Under a self-steering toy, a small turntable carries one driven wheel and one free wheel on a common axle. Distances run from the turntable's upright axis, positive toward the driven wheel. The turntable's walls stand from 9.5 to 11.0 mm on both sides, with bearing holes of 2.7 mm on the driven side and 3.2 mm on the free side. A gear with its hub from -1.0 to 9.4 mm drives the axle. The wheels occupy 11.4 to 16.4 mm on each side, and the free one has a 3.2 mm bore. The gear and the driven wheel are acetal, bored to suit. Everything must turn within 20 mm of the upright axis. The axle passes up to 32 N·mm to the driven wheel and carries 25 N at each, 13.9 mm out. Yearly number: 200,000.

Gear and driven wheel have to stop at set places on the axle, and both should go on from the same end. That asks for diameters that fall in steps: 3 mm through the free wheel and its bearing, 2.5 mm through the gear and the other bearing, and 2 mm in the driven wheel. The first shoulder stops the gear at -1.0 mm and the second stops the wheel at 11.4 mm, so pressing home sets every gap.

A 4.6 mm head keeps the free wheel on. Between head and wall the wheel has 16.5 - 11.0 - 5.0 = 0.5 mm of play. The head ends 17.7 mm from the axis, inside the 20 mm allowed.

The thin end is the weakest section. Bending there is 25 × 2.5 = 63 N·mm, or 80 MPa, and 32 N·mm of torque adds about 20 MPa of shear. Low-carbon steel carries both. Cold heading forms the head and all three steps from wire, with no turning.

Gear and driven wheel are pressed onto knurls, since a smooth axle could slip in them. To pass 32 N·mm at a friction of 0.2, a smooth 2 mm end would need a lasting grip of 32 / (0.2 × π × 2 × 5 × 1) = 5 MPa, and acetal that creeps, in bores that vary by hundredths of a millimetre, cannot be trusted to keep it. So straight knurls are rolled after heading, from -0.5 to 9 mm and from 12 to 16 mm, standing 0.1 mm over the diameters of their steps; the bearing length between them stays smooth. Even in a bore of a full 2 mm, the thin end's 20 ridges bite 0.05 mm deep and press on the acetal with 32 / (1 × 20 × 0.05 × 4) = 8 MPa, which it carries easily.

The model, in CadQuery:

```python
"""Drive axle. One step stops the crown gear, the next the drive wheel.

z = 0 lies under the head, 16.5 mm from the turntable's upright axis on the free wheel's side; the shank runs along -z toward the driven wheel.
"""

import math
import cadquery as cq

LEAD = 0.3  # the chamfer at the tip; the holes in gear and wheel have the same at their mouths, where the shoulders seat
PIN_D = 3
END_D = 2.5
PIN_HEAD_D, PIN_HEAD_H = 4.6, 1.2
PIN_STEPS = [(PIN_D, 15.5), (END_D, 27.9), (2, 33)]  # each step's diameter and its end, from the head
KNURLS = [(END_D, 16, 25.5), (2, 28.5, 32.5)]  # under gear and wheel: each one's diameter, start and end, from the head; the bearing length between them stays smooth
KNURL_RIDGES, KNURL_RISE = 20, 0.05  # the ridges round each seat, and their height over its surface


def shank_outline(steps):
    """From under the head to the tip; each step is a cone, which seats in its hole's lead-in."""
    r, length = steps[-1][0] / 2, steps[-1][1]
    cones = [p for (d, end), (following, _) in zip(steps, steps[1:]) for p in ((d / 2, -end), (following / 2, -end - (d - following) / 2))]
    return [(steps[0][0] / 2, 0), *cones, (r, LEAD - length), (r - LEAD, -length), (0, -length)]


def pin_outline(steps):
    head = PIN_HEAD_D / 2
    return [(0, PIN_HEAD_H), (head - 0.3, PIN_HEAD_H), (head, PIN_HEAD_H - 0.3), (head, 0), *shank_outline(steps)]


def knurl(diameter, start, end):
    """Straight ridges round the shank, between those distances from the head."""
    radii = [diameter / 2 - KNURL_RISE, diameter / 2 + KNURL_RISE] * KNURL_RIDGES
    angles = [math.pi * k / KNURL_RIDGES for k in range(2 * KNURL_RIDGES)]
    ridges = [(r * math.cos(angle), r * math.sin(angle)) for r, angle in zip(radii, angles)]
    return cq.Workplane("XY", origin=(0, 0, -end)).polyline(ridges).close().extrude(end - start)


pin = cq.Workplane("XZ").polyline(pin_outline(PIN_STEPS)).close().revolve(360, (0, 0, 0), (0, 1, 0))
for seat in KNURLS:
    pin = pin.union(knurl(*seat))

result = pin
```
